- Cross-piece that joins the operator's handle to the arm of a lifting manipulator.
- Arm: 60 mm square steel tube, upright. The bar is welded across one flat face.
- Handle: a U of 25 mm round steel tube, its two ends welded to the bar 280 mm apart, centred on the arm. The grip is 325 mm out from the bar.
- A button console, 80 mm wide and 56 mm high, sits between the handle's ends. Its open end faces the bar, which must close it.
- The operator pushes with about 60 N, but may lean on one corner with 200 N.
- Bare hands touch it all day. One per machine, 60 a year.

Leaning on one corner is the hard case. With 200 N at 325 mm, one side of the bar is twisted by 65 N m. A flat 60 x 8 mm then sees about 55 MPa of shear. At 5 mm thickness it would be about 136 MPa, where S235 yields in shear, so I use 8 mm.

The 60 mm height closes the 56 mm console, and leaves no gap for fingers or dirt. The length of 320 mm puts 7.5 mm of plate outside each handle tube, enough to weld all round.

Flat bar of this section only needs sawing; there are no holes, because every neighbour is welded or held by one that is. All twelve edges get a 0.4 mm chamfer for the operator's hands, ground on because the bar is too long to tumble. Breaking only the edges around the two broad faces would leave the four short ones across the thickness sharp, and these stand out at the bar's corners, beyond the handle tubes, where a bare hand can catch them. It is powder-coated together with the arm.

The part in CadQuery (millimetres):

```python
"""Handle bar."""

import cadquery as cq

EDGE_BREAK = 0.4  # ground on the cut edges of pieces too large to tumble
CROSS_BAR_L, CROSS_BAR_H, CROSS_BAR_T = 320, 60, 8


result = (
    cq.Workplane("XY")
    .box(CROSS_BAR_L, CROSS_BAR_H, CROSS_BAR_T, centered=(True, True, False))
    .edges()
    .chamfer(EDGE_BREAK)  # the short edges at the corners too, where hands catch them
)
```
